A track's road wheel runs on two sealed 608 bearings (8 x 22 x 7 mm), pressed into it from both sides against shoulders. An M8 screw passes through both inner rings and clamps them to the suspension. Something has to carry that clamping force from one inner ring to the other.

What the part must do:
- Bridge the gap between the bearings' facing sides: 28 mm.
- Let the M8 screw through.
- Bear on the inner rings only, whose faces end at about 12.5 mm diameter. The seals outside that turn with the wheel.
- Stand 5 kN of clamping force.
- Keep the bearings free of side load once the nut is tight.

Eighty are needed a year.

With nothing between the inner rings, the nut would squeeze the bearings against their shoulders. A plain sleeve as long as the gap, 28 mm, takes the force instead.

The bore is 8.2 mm, so the screw slides through and still keeps the sleeve central. The outside is 12 mm, just inside the edge of the inner ring's face, which gives the most contact without touching a seal. The 0.3 mm outer chamfers leave end faces of 8.2 to 11.4 mm, or 49 mm². At 5 kN that is about 100 MPa, which 6061-T6 bears well, so steel would only add weight.

It is turned from bar. The length is the dimension that matters: both ends must be square and 28 mm apart, or the bearings are loaded sideways.

The part in CadQuery (millimetres):

```python
"""Road wheel spacer."""

import cadquery as cq

HALF_W = 24
ROAD_RECESS = (38, 3)
ROAD_BEARING = (8, 22, 7)
ROAD_SEAT = HALF_W - ROAD_RECESS[1] - ROAD_BEARING[2]

bore = 8.2
diameter = 12
length = 2 * ROAD_SEAT

result = (
    cq.Workplane("XY")
    .circle(diameter / 2)
    .extrude(length)
    .faces("<Z or >Z")
    .chamfer(0.3)
    .faces(">Z")
    .workplane()
    .hole(bore)
)
```
